This is a corner post of a server cabinet's welded end frame. Datum: outer corner and foot; "in" runs from the side face, "back" from the front face.

1. Height 1,124.9, between base and top bar.
2. Door opening edge 40 in. Hinge leaves fix there with M4 screws 11 back, at heights 39, 89, 1,011 and 1,061.
3. Cross bars enter from the inner side, between 20.5 and 38.5 back.
4. Depth members butt at 40 back, on M6 clinch nuts (8.7 holes) 20 in, at heights 12.5, 27.5, 1,072.5 and 1,087.5.
5. A lift-off side panel starts 42 back. Its 5 mm wide edge lies 12 in and needs backing near mid-height, with 0.5 play, against a 200 N push.
6. Tilting the loaded cabinet bends each end by 63 N m.

Dry indoor use; 2,000 a year.

One folded strip of 1.52 mm DC01 steel does the job, punched, folded and painted after welding.

Its section has a 40 mm front, a 40 mm side, a 20.5 mm return at the door and a 29 mm return at the back. The inner corner stays open so that the cross bars can enter and be welded. The section has about 1,600 mm³ in sideways bending, so 63 N m gives 39 MPa.

The hinge screws would find only two turns of thread in the sheet. Drawn and tapped collars bring the depth to 2.7 mm, nearly four turns.

Two tabs, 30 mm wide, are folded out of the back return at heights 400 and 700. Their faces lie 12.5 mm in, which leaves the panel its 0.5 mm of play, and they reach 10 mm back to cover its edge. If one tab takes the whole 200 N at 7 mm from its root, it sees 121 MPa.

CAD program (CadQuery, mm):

```python
"""Right post. Open at its inner corner; every post has the hinges' threads, so that the door can hang on either side. Two tabs back the side panel's edge."""

import cadquery as cq

SKIN = 1.21
MEDIUM = 1.52
THICK = 1.9
COLLAR_H = 1.2
RELIEF = 2
WIDTH = 600
FLOOR_GAP = 88
BASE_H = 70
OPENING_H = 1100
ROOF_H = 30
SILL_Z = FLOOR_GAP + BASE_H
TOP_Z = SILL_Z + OPENING_H + ROOF_H
POST, POST_INSET = 40, 2
FACE_X = WIDTH / 2 - POST_INSET
ROOM_X = 507 / 2
STOP_DEPTH = 20.5
POST_RETURN = 29
STUD_SIZE = {5: (6.5, 0.8, 11.2), 6: (14, 1.5, 10), 8: (18, 2, 12)}  # weld studs: head, its height, thread length
BAR_TOP_Z = TOP_Z - SKIN - STUD_SIZE[8][1]
MEMBER_H, MEMBER_W = 40, 32
MEMBER_Z = (OPENING_H - MEMBER_H) / 2
MEMBER_SCREW_X, MEMBER_SCREW_PITCH, CLINCH_D = 278, 15, 8.7
HINGE_Z = 486
HINGE_SCREW_DEPTH = 11
HINGE_SCREW_PITCH = 50
PANEL_PLAY = 0.5
SIDE_PANEL_D = FACE_X - ROOM_X - MEMBER_W - PANEL_PLAY
POST_TAB_W = 30
POST_TAB_L = 10
POST_TAB_Z = 150
BOTH = (-1, 1)


def folded(height, t, *points):
    """A folded strip, standing on z = 0; the metal lies to the left of the points."""
    near = [cq.Vector(*p) for p in points]
    along = [(b - a).normalized() for a, b in zip(near, near[1:])]
    left = [cq.Vector(-d.y, d.x) * t for d in along]
    far = [p + a + b for p, a, b in zip(near, [cq.Vector()] + left, left + [cq.Vector()])]
    strip = cq.Workplane("XY").polyline(near + far[::-1]).close().extrude(height)
    for p, q, a, b in zip(near[1:], far[1:], left, left[1:]):
        inside, outside = (q, p) if a.cross(b).z > 0 else (p, q)
        for corner, radius in ((inside, t), (outside, 2 * t)):
            nearest = cq.selectors.NearestToPointSelector((corner.x, corner.y, height / 2))
            strip = strip.edges("|Z").edges(nearest).fillet(radius)
    return strip


HINGE_SCREW_ZS = [a * HINGE_Z + b * HINGE_SCREW_PITCH / 2 for a in BOTH for b in BOTH]
MEMBER_SCREW_ZS = [a * MEMBER_Z + b * MEMBER_SCREW_PITCH / 2 for a in BOTH for b in BOTH]

stop = SIDE_PANEL_D + PANEL_PLAY
root, zs = stop - 2 * MEDIUM, [OPENING_H / 2 + s * POST_TAB_Z for s in BOTH]

part = folded(
    BAR_TOP_Z - THICK - SILL_Z,
    MEDIUM,
    (-POST, STOP_DEPTH), (-POST, 0), (0, 0), (0, POST), (-POST_RETURN, POST),
)

# tabs, each in its relieved gap
gap = cq.Workplane("XY").box(POST_RETURN, 4 * MEDIUM, POST_TAB_W + 2 * RELIEF)
tab = folded(POST_TAB_W, MEDIUM, (-root, POST), (-stop, POST), (-stop, POST + POST_TAB_L))
for z in zs:
    part = part.cut(gap.translate((-root - POST_RETURN / 2, POST, z)))
    part = part.union(tab.translate((0, 0, z - POST_TAB_W / 2)))

# clinch holes for the members' screws
clinches = (
    cq.Workplane("XZ", origin=(0, POST, 0))
    .pushPoints([(MEMBER_SCREW_X - FACE_X, OPENING_H / 2 + z) for z in MEMBER_SCREW_ZS])
    .circle(CLINCH_D / 2)
    .extrude(MEDIUM)
)
part = part.cut(clinches)

# drawn and tapped collars for the hinges' screws
hinge_screws = cq.Workplane("YZ", origin=(-POST, 0, 0)).pushPoints(
    [(HINGE_SCREW_DEPTH, OPENING_H / 2 + z) for z in HINGE_SCREW_ZS]
)
collars = hinge_screws.circle((4 + MEDIUM) / 2).extrude(MEDIUM + COLLAR_H, combine=False)
threads = hinge_screws.circle(4 / 2).extrude(MEDIUM + COLLAR_H, combine=False)

result = part.union(collars).cut(threads)
```
